The gripper of a small robot arm has one fixed finger and one that swings. Design the swinging one. Datum: its axis, along y; dimensions with the gripper shut.

- It fits over two discs of 21 mm diameter, with faces at y = 23.5 (driven) and −18.5. Each has four pilots on a 15 mm circle, in line with its wedge and square to it, for 2 mm screws on the driven side and 2.3 mm on the other. Each also has a centre screw, with a head of up to 5.6 mm, which must stay in reach.
- Each disc has a wedge 0.8 mm high, 8 mm wide at the axis, its flanks opening at 5° toward the side away from the jaw's back.
- Between the discs stands the hand's body, 26 mm wide. Its top lies 6.7 mm above the axis and ends 12 mm ahead of it.
- The fixed finger's tongue, 10 mm wide, lies 17.3 mm below the axis and ends 43.5 mm ahead.
- Swing 65°; opening at the tips at least 35 mm.
- Torque 0.3 N m at stall.
- 5,000 a year.

The jaw has to reach over the hand's body and come down on the tongue. That gives a bent plate between two cheeks, all 2.1 mm thick, moulded in ABS as one piece.

The cheeks have a radius of 12.5 mm, so the plate's underside runs 10.4 mm from the axis and clears the body's front edge by about 2 mm when shut. Past the cheeks the plate narrows to 26 mm, runs forward and bends down by 60° to the tip. A notch 11 mm wide and 3.5 mm deep straddles the tongue. The 1.5 mm rounds in its corners are the stop: they meet the tongue's edges 0.3 to 0.4 mm before the floor would. At full swing the tips stand 44 mm apart.

At stall the tip presses with about 7 N. The plate then sees 7 × 26 / (26 × 2.1² / 6) = 10 MPa where it leaves the cheeks. But only one cheek is driven, so the 12 mm strip of plate beside it is twisted by nearly the whole 300 N mm: 300 / (0.3 × 12 × 2.1²) = 19 MPa in shear, where ABS yields at about 23 MPa. That is too little to spare for a jaw that may stall at every grip. Before the mould is cut, the plate between the cheeks must grow to 3 mm, with the extra on its outside, which brings the shear down to about 10 MPa.

The wedge grooves open away from the plate, so the jaw pushes straight on. It is moulded at a slant, which lets the core leave grooves, cheeks and plate together.

The part in FreeCAD (millimetres):

```python
"""Moving jaw. Its axis is Y, and it points along -X; it is drawn about 38° open from shut, with the flat of its plate level."""

import math
import FreeCAD as App
import Part
from FreeCAD import Vector

WALL = 2
DRAFT = 0.5
EDGE_R = 0.6
SMALL_EAR_T = 2.2
SMALL_HORN_Z = 14.7
SMALL_STAND = SMALL_HORN_Z - SMALL_EAR_T  # from the inside of the hand's wall, where the servo's ears lie, to the face of the driven disc
EYE_HOLE, EYE_PCD = 8, 15
DRIVE_SCREW, PIVOT_SCREW, SCREW_PLAY = 2, 2.3, 0.2
DISC_D = 21
KEY_H = 0.8
KEY_TAPER = 5
WALL_GAP = 5.5
LINK_W = 20
GRIP_W = 26
TONGUE_L = 71.5
JAW_DRIVE_Y, JAW_PIVOT_Y = GRIP_W / 2 - WALL + SMALL_STAND, -GRIP_W / 2 - WALL_GAP  # insides of the cheeks
CHEEK_R, JAW_T, JAW_W, JAW_RISE, JAW_DROP = 12.5, 2.1, 26, 30, 60
JAW_HEEL, JAW_SHOULDER, JAW_SLOPE_L, JAW_FLAT_L, JAW_TIP_L, JAW_BEND_R = 2, 14, 19.5, 28, 13.5, 5
JAW_NOTCH_W, JAW_NOTCH_L = 11, 3.5
JAW_PULL = JAW_RISE - 3  # the slant at which it leaves its mould

ORIGIN, Y_DIR = Vector(0, 0, 0), Vector(0, 1, 0)


def lean(depth, angle=DRAFT):
    """How far a drafted face leans over that depth."""
    return depth * math.tan(math.radians(angle))


def rounded(corners, radii):
    """The face of a polygon whose corners have those radii; 0 leaves a corner sharp."""
    ends, edges = [], []
    for i, (corner, radius) in enumerate(zip(corners, radii)):
        if not radius:
            ends.append((corner, corner))
            continue
        back = (corners[i - 1] - corner).normalize()
        ahead = (corners[(i + 1) % len(corners)] - corner).normalize()
        half = back.getAngle(ahead) / 2
        reach = radius / math.tan(half)
        start, end = corner + back * reach, corner + ahead * reach
        middle = corner + (back + ahead).normalize() * (radius / math.sin(half) - radius)
        ends.append((start, end))
        edges.append((i, Part.Arc(start, middle, end).toShape()))
    arcs, outline = dict(edges), []
    for i, (start, end) in enumerate(ends):
        if i in arcs:
            outline.append(arcs[i])
        outline.append(Part.LineSegment(end, ends[(i + 1) % len(ends)][0]).toShape())
    return Part.Face(Part.Wire(outline))


def eye(screw, y, start=0):
    """The holes in a cheek: one to reach the disc's centre screw, four for disc screws of that size."""
    base, length = y - 2 * JAW_T, 4 * JAW_T
    holes = [Part.makeCylinder(EYE_HOLE / 2, length, Vector(0, base, 0), Y_DIR)]
    for i in range(4):
        a = math.radians(start + 90 * i)
        at = Vector(EYE_PCD / 2 * math.cos(a), base, EYE_PCD / 2 * math.sin(a))
        holes.append(Part.makeCylinder((screw + SCREW_PLAY) / 2, length, at, Y_DIR))
    return holes


def groove(y, way):
    """The open groove for a disc's key, in the cheek's face at y: it runs down from the cheek's middle hole, widening outward by KEY_TAPER on each flank; its floor has draft toward its mouth."""
    r, flank = EYE_HOLE / 2, math.radians(KEY_TAPER)
    root = (-r * math.sin(flank), r * math.cos(flank))
    mouth = (LINK_W, root[1] + lean(LINK_W - root[0], KEY_TAPER))
    wedge = [(root[0], -root[1]), (mouth[0], -mouth[1]), mouth, root, (root[0], -root[1])]
    slot = Part.Face(Part.makePolygon([Vector(across, y - way, -along) for along, across in wedge]))
    slot = slot.extrude(Vector(0, way * (WALL + 1), 0))
    far = 2 * LINK_W
    room = [(-2 * r, -2), (far, -2), (far, KEY_H + lean(far + r)), (-2 * r, KEY_H + lean(-r)), (-2 * r, -2)]
    room = Part.Face(Part.makePolygon([Vector(-LINK_W, y + way * depth, -along) for along, depth in room]))
    return slot.common(room.extrude(Vector(2 * LINK_W, 0, 0)))


def on_slope(along, out):
    """A point that lies so far along the jaw's sloping back and so far out from its axis."""
    rise = math.radians(JAW_RISE)
    return Vector(-along * math.cos(rise) + out * math.sin(rise), 0, along * math.sin(rise) + out * math.cos(rise))


def jaw_line(depth):
    """Heel, two knees and tip of the jaw's plate, that far under its outer face."""
    knee, drop = on_slope(JAW_SLOPE_L, CHEEK_R), math.radians(JAW_DROP)
    bend = knee - Vector(JAW_FLAT_L, 0, 0)
    return [on_slope(JAW_HEEL, CHEEK_R - depth),
            knee + Vector(-lean(depth, JAW_RISE / 2), 0, -depth),
            bend + Vector(lean(depth, JAW_DROP / 2), 0, -depth),
            bend + Vector(-JAW_TIP_L * math.cos(drop) + depth * math.sin(drop), 0, -JAW_TIP_L * math.sin(drop) - depth * math.cos(drop))]


def jaw_gap():
    """The room between the cheeks, which opens away from the plate."""
    seat, middle = lean(2 * CHEEK_R - DISC_D / 2) + 0.02, (JAW_DRIVE_Y + JAW_PIVOT_Y) / 2
    top = (JAW_DRIVE_Y - JAW_PIVOT_Y) / 2 - seat
    bottom = top + lean(4 * CHEEK_R)
    points = [(-top, 2 * CHEEK_R), (top, 2 * CHEEK_R), (bottom, -2 * CHEEK_R), (-bottom, -2 * CHEEK_R), (-top, 2 * CHEEK_R)]
    section = Part.Face(Part.makePolygon([Vector(-TONGUE_L, middle + y, z) for y, z in points]))
    return section.extrude(Vector(2 * TONGUE_L, 0, 0)).rotated(ORIGIN, Y_DIR, JAW_PULL)


def jaw_grooves():
    """The grooves for the two discs' keys, open away from the plate."""
    return [groove(y, way).rotated(ORIGIN, Y_DIR, JAW_RISE) for y, way in ((JAW_DRIVE_Y, 1), (JAW_PIVOT_Y, -1))]


def cheek_outline():
    """The cheeks' round, with the shoulder that carries the plate and a rounded throat under it."""
    throat_r = 3
    top, shoulder, lip = on_slope(0, CHEEK_R), on_slope(JAW_SHOULDER, CHEEK_R), on_slope(JAW_SHOULDER, CHEEK_R - JAW_T)
    run = (lip - on_slope(5, 5)).normalize()
    down = run.cross(Y_DIR)
    off = lip.dot(down) + throat_r
    centre = down * off + run * math.sqrt((CHEEK_R + throat_r) ** 2 - off ** 2)
    start, end = centre - down * throat_r, centre * (CHEEK_R / (CHEEK_R + throat_r))
    middle = centre + (start + end - centre * 2).normalize() * throat_r
    return Part.Face(Part.Wire([
        Part.LineSegment(top, shoulder).toShape(),
        Part.LineSegment(shoulder, lip).toShape(),
        Part.LineSegment(lip, start).toShape(),
        Part.Arc(start, middle, end).toShape(),
        Part.Arc(end, on_slope(0, -CHEEK_R), top).toShape(),
    ]))


outer, inner = jaw_line(0), jaw_line(JAW_T)
y0, y1 = JAW_PIVOT_Y - JAW_T, JAW_DRIVE_Y + JAW_T
across = Vector(0, y1 - y0, 0)

cheeks = cheek_outline().extrude(across).translated(Vector(0, y0, 0))
cheeks = cheeks.cut([jaw_gap(), *jaw_grooves()])

inner_r = JAW_BEND_R - JAW_T
section = rounded(outer + inner[::-1], [0, JAW_BEND_R, JAW_BEND_R, 0, 0, inner_r, inner_r, 0])
jaw = section.extrude(across).translated(Vector(0, y0, 0))

# the plate narrows past the cheeks
for way in (1, -1):
    x0, x1, z = -JAW_SHOULDER - TONGUE_L, -JAW_SHOULDER, 2 * CHEEK_R - TONGUE_L
    near, far = way * JAW_W / 2, way * JAW_W * 2.5
    beside = rounded([Vector(x0, near, z), Vector(x1, near, z), Vector(x1, far, z), Vector(x0, far, z)], [3] * 4)
    jaw = jaw.cut(beside.extrude(Vector(0, 0, TONGUE_L)).rotated(ORIGIN, Y_DIR, JAW_RISE))

# the notch that takes the finger's tongue, and the tip's round corners
prong = [(JAW_TIP_L, JAW_W / 2), (0, JAW_W / 2), (0, JAW_NOTCH_W / 2), (JAW_NOTCH_L, JAW_NOTCH_W / 2)]
prong += [(x, -y) for x, y in prong[::-1]]
keep = rounded([Vector(x, y, -JAW_T - 1) for x, y in prong], [0] + [1.5] * 6 + [0]).extrude(Vector(0, 0, JAW_T + 2))
notch = Part.makeBox(2 * JAW_NOTCH_L + 2, 2 * JAW_W, JAW_T + 2, Vector(-JAW_NOTCH_L - 1, -JAW_W, -JAW_T - 1)).cut(keep)
jaw = jaw.cut(notch.rotated(ORIGIN, Y_DIR, -JAW_DROP).translated(outer[3]))

jaw = jaw.fuse(cheeks).removeSplitter()
ends = [e for e in jaw.Edges if min(abs(e.CenterOfMass.y - y) for y in (y0, y1)) < 1e-3]
jaw = jaw.makeFillet(EDGE_R, ends)
for y, screw in ((y1, DRIVE_SCREW), (y0, PIVOT_SCREW)):
    jaw = jaw.cut(eye(screw, y, -JAW_RISE))

result = jaw
Part.show(result)
```
